Electronics for a towed vehicle must stay dry at 6,000 m, where the sea presses with 61 MPa, and in a proof test at 76 MPa. The barrel lies in two saddles bored to 200 mm. At each end it takes a cap with a spigot 34 mm long for a 150 mm seal bore, two O-rings of 3.5 mm cord, and four M6 screws on a 175 mm circle that reach in by 15 mm. Between the spigots goes a chassis 493 mm long over its screw heads, with a round end of 147 mm that must slide in from one end. Four a year, at a price that rules out high-strength titanium.

Saddles and chassis leave a wall of about 26 mm, so the material has to do the rest. At the seal seats, 150 mm inside 200, hoop stress is 2 × 61 / (1 − 0.75²) = 279 MPa, and 347 in the proof test. Grade 2 titanium yields near 275; extruded 7075-T6 reaches about 495 and costs far less than the strong titanium alloys. Its weakness is salt water, so the whole tube is hard anodised 50 µm thick and sealed, with only threads and screw seats masked. There the titanium cap screws bond the tube to a zinc anode on the far cap, which protects the metal left bare.

It is turned from extruded tube, 565 mm long, which leaves 4 mm between chassis and far cap. The bore is 148 mm between the seats and opens to 150 over the last 37 mm at each end, so the chassis passes the seats with room to spare. A 15° lead-in eases the O-rings past the edge. The M6 threads are 17 mm deep and sit in the middle of the wall.

CAD program (OpenSCAD, mm):

```openscad
// Main tube.

$fn = 96;

eps = 0.01;

housing_d = 200;
housing_bore = 150;  // the seal seats, H8
housing_room = 148;  // between the seats
tube_l = 565;
seat_l = 37;
seat_ramp = 7;
drill_point = 118;

screw_d = 6;
screw_pitch = 1;
screw_depth = 17;  // the thread's length
screw_angles = [45, 135, 225, 315];

// The bore at a tube's end, from inside to its mouth, with a 15 degree lead-in for the O-rings,
// then the chamfered rim.
near = [
    [housing_room, -seat_l - seat_ramp],
    [housing_bore, -seat_l],
    [housing_bore, -3],
    [housing_bore + 1.6, 0],
    [housing_d - 2, 0],
    [housing_d, -1]
];

// A turned piece from its [diameter, z] corners.
module turned(outline) {
    rotate_extrude()
        polygon([for (p = outline) [p[0] / 2, p[1]]]);
}

// A tapped blind hole, from its mouth at the origin up along z.
module tapped(d, depth, pitch) {
    core = d - pitch;
    deep = depth + 3 * pitch;
    turned([
        [0, -eps],
        [d, -eps],
        [d, depth],
        [core, depth],
        [core, deep],
        [0, deep + core / 2 / tan(drill_point / 2)]
    ]);
}

module cap_screws() {
    for (a = screw_angles)
        rotate([0, 0, a])
            translate([(housing_d + housing_bore) / 4, 0, 0])
                tapped(screw_d, screw_depth, screw_pitch);
}

module tube() {
    far = [for (i = [len(near) - 1 : -1 : 0]) [near[i][0], -tube_l - near[i][1]]];
    difference() {
        turned(concat(near, far), $fn = 360);
        mirror([0, 0, 1])
            cap_screws();
        translate([0, 0, -tube_l])
            cap_screws();
    }
}

tube();
```
